Two upright plates in a carriage's drive bay hold the gearmotor and the chain tensioner. Design one plate that serves in both places; 800 a year.

Datum: the line where the bay's end wall meets the level of the deck's top. First figure inward from the wall, second upward.

- Wall: M5 screws come through it at heights −17 and +12.
- Deck: supports the plate from 53 mm inward.
- Axle gear: its 28 mm hub is centred at (27, −15), beside the wall.
- Gearbox: 22 mm pilot at (27, 21); M4 threads at 17 and 57 inward, heights 8 and 34; top at 39. The pinion's 20 mm hub passes through the pilot's hole. Its set screw, 6.5 mm from the gearbox face, needs a key from above.
- Tensioner: stud neck with flats 6.4 mm apart, at 74.6 inward, moving from height 9.5 to 16.
- A flat cover lies on top, with M3 screws at 8 and 49 inward.

The pinion pushes with 284 N.

One plate for both places means one program and one drilling jig. It is milled from 10 mm 6061-T6. That thickness lets M5 threads go into its edge, and leaves 5.5 mm under the counterbored M4 heads.

The plate stands on the deck, which sets its height but can't hold it down. With a 20° pressure angle, the 284 N pushes the pinion 267 N sideways and 97 N up, so the two M5 screws in the wall carry it all. Tightened to 3 kN each, with friction of 0.15, they still grip with 0.15 × (6000 − 267) = 860 N against the 97 N. A leg 12 mm wide runs down the wall to the lower screw. The gear's hub leaves 13 mm there, so 1 mm stays free.

The 22 mm bore is reamed through. It centres the gearbox, sets the gears' distance and lets the pinion's hub pass. A 4.5 mm hole from the top edge reaches the set screw.

The tensioner's slot is 6.6 mm wide and holds the stud's flats, so the stud can't turn while its nut is tightened. The top is level with the gearbox, 39 mm above the deck, and the cover lies flat on both.

The model, in CadQuery:

```python
"""Drive cheek. Stands on the deck, against the bay's wall. One carries the gearmotor, the other the chain tensioner in its slot.

The brief's datum lies at x = 77, z = 45; inward is -x and up is +z. y = 0 is the middle of the thickness, and the gearbox lies against the +y face.
"""

from math import acos, atan2, cos, degrees, pi, radians, sin, tan
import cadquery as cq

PITCH = {3: 0.5, 5: 0.8}
CLEAR = {4: 4.5, 6: 6.6}
COUNTERBORE = {4: 8}
DRILL_POINT = 140

BAY_X = 77
DECK_TOP = 45
AXLE_X = 50
WHEEL_D = 60
AXLE_Z = WHEEL_D / 2
MODULE = 1.5
GEAR_TEETH = 28
PINION_TEETH = 20
GEAR_Y = -45.5
PINION_SCREW_Z = 16
MOTOR_Z = AXLE_Z + MODULE * (GEAR_TEETH + PINION_TEETH) / 2
MOTOR_SCREWS = [(x, z) for x in (-30, 10) for z in (-13, 13)]
GEARBOX_HALF = 18
PILOT_D = 22
CHEEK_Y, CHEEK_T, CHEEK_SCREW_Z, CHEEK_TOP = 28, 10, (28, 57), MOTOR_Z + GEARBOX_HALF
CHAIN_PITCH = 8
SPROCKET_TEETH = 14
IDLER_TEETH = 10
IDLER_TAKE_UP = (-1.5, 5)
SPROCKET_R, IDLER_R = (CHAIN_PITCH / 2 / sin(pi / teeth) for teeth in (SPROCKET_TEETH, IDLER_TEETH))
SPROCKET_STEP = 360 / SPROCKET_TEETH
STUD_FLATS = 6.4
DRIVE_COVER_X = (28, 69)


def polar(radius, angle):
    return cq.Vector(radius * cos(radians(angle)), radius * sin(radians(angle)))


def idler_centre():
    """The centre, as (x, z), of the sprocket that lifts the chain's upper run."""
    lead = cq.Vector(AXLE_X, AXLE_Z) + polar(SPROCKET_R, 6 * SPROCKET_STEP - 90)
    trail = cq.Vector(-AXLE_X, AXLE_Z) + polar(SPROCKET_R, 5 * SPROCKET_STEP)
    span, rising, falling = trail - lead, 7, 8
    a, b, c = rising * CHAIN_PITCH, falling * CHAIN_PITCH, span.Length - CHAIN_PITCH
    heading = degrees(atan2(span.y, span.x))
    first = lead + polar(a, heading - degrees(acos((a * a + c * c - b * b) / (2 * a * c))))
    return first + polar(IDLER_R, heading + 90 - 180 / IDLER_TEETH)


IDLER_AT = idler_centre()
IDLER_X, IDLER_Z = round(IDLER_AT.x, 1), round(IDLER_AT.y)


def tapped(size, depth):
    """A blind tapped hole with its core drilled deeper, down from the origin."""
    r = size / 2
    core, deep = r - PITCH[size] / 2, depth + 2 * PITCH[size]
    tip = deep + core / tan(radians(DRILL_POINT / 2))
    return (
        cq.Workplane("XZ")
        .polyline([(0, 0), (r, 0), (r, -depth), (core, -depth), (core, -deep), (0, -tip)])
        .close()
        .revolve(360, (0, 0, 0), (0, 1, 0))
    )


x, leg, (low, high) = IDLER_X, BAY_X - 12, IDLER_TAKE_UP

# (x, z, corner radius)
corners = [
    (BAY_X, 22, 0),
    (BAY_X, CHEEK_TOP, 2),
    (x + 8, CHEEK_TOP, 5),
    (x - 9, MOTOR_Z + 3, 5),
    (x - 9, DECK_TOP, 2),
    (leg, DECK_TOP, 5.5),
    (leg, 22, 2),
]
part = cq.Workplane("XZ").polyline([c[:2] for c in corners]).close().extrude(CHEEK_T / 2, both=True)
for cx, cz, radius in corners:
    if radius:
        part = part.edges(cq.selectors.NearestToPointSelector((cx, 0, cz))).fillet(radius)

# the tensioner's slot
slot = (
    cq.Workplane("XZ")
    .center(x, IDLER_Z + (low + high) / 2)
    .slot2D(high - low + STUD_FLATS + CLEAR[6], CLEAR[6], 90)
    .extrude(CHEEK_T, both=True)
)
part = part.cut(slot)

front = cq.Workplane("XZ", origin=(0, -CHEEK_T / 2, 0))
back = cq.Workplane("ZX", origin=(0, CHEEK_T / 2, 0))
top = cq.Workplane("XY", origin=(0, 0, CHEEK_TOP))
wall = cq.Workplane("YZ", origin=(BAY_X, 0, 0))

part = (
    part.copyWorkplane(front)
    .pushPoints([(AXLE_X + sx, MOTOR_Z + sz) for sx, sz in MOTOR_SCREWS])
    .cboreHole(CLEAR[4], COUNTERBORE[4], 4.5)
    .copyWorkplane(back)
    .pushPoints([(MOTOR_Z, AXLE_X)])
    .cskHole(PILOT_D, PILOT_D + 0.8, 90)
    .copyWorkplane(top)
    .pushPoints([(AXLE_X, CHEEK_Y + GEAR_Y + PINION_SCREW_Z)])
    .hole(4.5, 9)  # for the pinion's set screw
    .copyWorkplane(wall)
    .pushPoints([(0, CHEEK_SCREW_Z[0])])
    .hole(5)
)

for cover_x in DRIVE_COVER_X:
    part = part.cut(tapped(3, 6).translate((cover_x, 0, CHEEK_TOP)))
part = part.cut(tapped(5, 10).rotate((0, 0, 0), (0, 1, 0), 90).translate((BAY_X, 0, CHEEK_SCREW_Z[1])))

result = part
```
